Inside a small track wheel, this part keeps two ball bearings apart on an M4 screw that is the fixed axle. The wheel's two discs are 1.9 mm thick with 19 mm between them. Each holds a bearing 3 mm wide, entered from outside, whose 0.6 mm flange rests on the disc's outer face. The inner rings measure 4 mm inside and 5.2 mm outside; the shields around them, out to 6.8 mm, lie 0.25 mm below the bearing's face. The axle nut clamps everything on the screw with 1000 N, and none of that may pass through the balls. Dry indoor use; 2,000 a year.

The length decides whether the nut loads the balls. Each bearing stands 3 - 0.6 - 1.9 = 0.5 mm out of its disc on the inside, so with both flanges seated the inner rings are 19 - 2 × 0.5 = 18.0 mm apart. A sleeve of exactly that length could come out short, and the nut would then squeeze the rings together through the balls. At 18.3 mm the sleeve takes the clamping force, and the wheel keeps 0.3 mm of end play.

It is turned from 6061 bar, which gives square ends, and anodised black. The 4.2 mm bore slips over the screw. The 5.5 mm outside covers the whole inner ring and stays inside the sunken shields. The ring's contact face is π/4 × (5.2² - 4.2²) = 7.4 mm², so the pressure is 1000 / 7.4 = 135 MPa, about half the alloy's yield.

The model, in CadQuery:

```python
"""Bearing sleeve."""

import cadquery as cq

SHEET = 1.9  # the stock gauge for 2 mm
IDLER_GAP = 19
BEARING_W = 3
BEARING_FLANGE_T = 0.6
AXLE_BORE = 4.2
SLEEVE_D = 5.5
END_PLAY = 0.3  # of an idler between its bearings' flanges; the bearings slide in their H7 seats, so that the nut loads no balls
SLEEVE_L = IDLER_GAP + 2 * (SHEET + BEARING_FLANGE_T - BEARING_W) + END_PLAY

result = (
    cq.Workplane("XY")
    .circle(SLEEVE_D / 2)
    .circle(AXLE_BORE / 2)
    .extrude(SLEEVE_L)
)
```
